Design the lid over the battery bay of a spraying drone. The operator takes it off at every battery change. Datum: aircraft centre, x aft, z up from the frame's top plate.

- The plate's edges are at x = 222 and y = ±222. The hood in front ends at x = -110.
- Four quarter-turn catches stand at (-85, ±204) and (204, ±85). With their washers they are 12 mm high, and their studs are 5 mm in diameter.
- Two battery packs fill x = -80 to 165, y = ±165, with 110 mm wide heads out to x = -103 and 188, and stand 5 mm high. Foam pads, 26 mm wide and stuck under the lid at y = ±128, press on them and need 7 mm of height.
- It faces sun, pesticide, rain and rotor wash.
- 120 a year, with cheap tooling.

A shallow lid about 330 by 440 mm suits thermoforming: one single-sided tool, and ASA sheet that stands the sun. The wall is 2.3 mm.

The flat roof's underside lies 12 mm above the plate, so it rests on the four catches and leaves exactly the pads' 7 mm over the packs. The rim stops 0.3 mm above the plate, so the catches and not the edge set the height. The front edge at x = -107 stays 3 mm behind the hood.

The walls lean in by 0.15 mm per mm, about 8.5°, which lets the sheet off its tool. Edges are rounded at 5 mm, and the two rear corners are bevelled.

A flat sheet this wide would drum and bow under the pads. Six raised ribs, each 250 long, 34 wide and 5 high, run fore and aft with 45° flanks that form easily. Four 7 mm holes for the studs are drilled in a jig. Their width is for the sun: with the lid at 60 °C and the aluminium frame at 40 °C, both fitted at 20 °C, each side hole moves out by 204 × (95 × 40 - 23 × 20) / 1,000,000 = 0.7 mm against its catch. A plain 5.5 mm hole would give the stud only 0.25 mm of play; 7 mm gives it 1 mm, and the studs' 12 mm washers still cover the holes.

The part in CadQuery (millimetres):

```python
"""Deck. x and y run from the aircraft's centre, but z from the ground: the top plate's upper face is at TOP_Z = 783."""

import math
import cadquery as cq


def mirrored(points):
    """Each (x, y) and its image across the x axis."""
    return [(x, side * y) for x, y in points for side in (1, -1)]


ARM_Z = 740
FRAME_H, PLATE_T, PLATE_HALF = 80, 3, 222
ROOF_Z = ARM_Z + FRAME_H / 2
TOP_Z = ROOF_Z + PLATE_T
BEAM_LINE, BEAM_SCREWS = 204, (-130, -85, 0, 85, 130)
DECK_WALL = 2.3
COVER_R = 6
SEAM = 0.3
DECK_FRONT, DECK_POST = -107, 12
DECK_Z = TOP_Z + DECK_POST + DECK_WALL
DECK_RIBS, DECK_RIB = (-160, -96, -32, 32, 96, 160), (250, 34, 5)
DECK_SCREWS = mirrored([(BEAM_SCREWS[1], BEAM_LINE), (BEAM_LINE, BEAM_SCREWS[3])])
STUD_HOLE_D = 7  # for 5 mm studs: in the sun the lid outgrows the frame by 0.7 at each side catch


def deck_body(wall=0):
    """A shallow lid with stiffening ribs along it; with wall, the room inside it."""
    slope, middle = 0.15, (DECK_FRONT + PLATE_HALF) / 2
    length, width, height = DECK_RIB
    radius = COVER_R - 1 - wall
    lean = math.sqrt(1 + slope**2)

    # the back corners' facets lie 12 inside the lid's sharp edges, and wall further in for the room
    bevel = 12 + wall - 2 * wall * lean / math.sqrt(2 + 4 * slope**2)
    inset = slope * SEAM + wall * lean
    bottom = TOP_Z + SEAM
    lid = (
        cq.Workplane("XY", origin=(middle, 0, bottom))
        .rect(PLATE_HALF - DECK_FRONT - 2 * inset, 2 * (PLATE_HALF - inset))
        .extrude(DECK_Z - wall - bottom, taper=math.degrees(math.atan(slope)))
        .edges("not (<Z or >Z)")
        .edges(">X")
        .chamfer(bevel * math.sqrt(2) * lean)
        .edges("not <Z")
        .fillet(radius)
    )

    # the ribs have 45 degree sides and start one rib height below the lid's top
    grow = 2 * (height - wall * math.sqrt(2))
    ribs = (
        cq.Workplane("XY", origin=(0, 0, DECK_Z - height))
        .pushPoints([(middle - 4, y) for y in DECK_RIBS])
        .rect(length + grow, width + grow)
        .extrude(2 * height - wall, taper=45)
        .edges("not <Z")
        .fillet(radius)
    )
    return lid.union(ribs)


result = (
    deck_body()
    .cut(deck_body(DECK_WALL))
    .copyWorkplane(cq.Workplane("XY", origin=(0, 0, DECK_Z)))
    .pushPoints(DECK_SCREWS)
    .hole(STUD_HOLE_D, DECK_WALL)
)
```
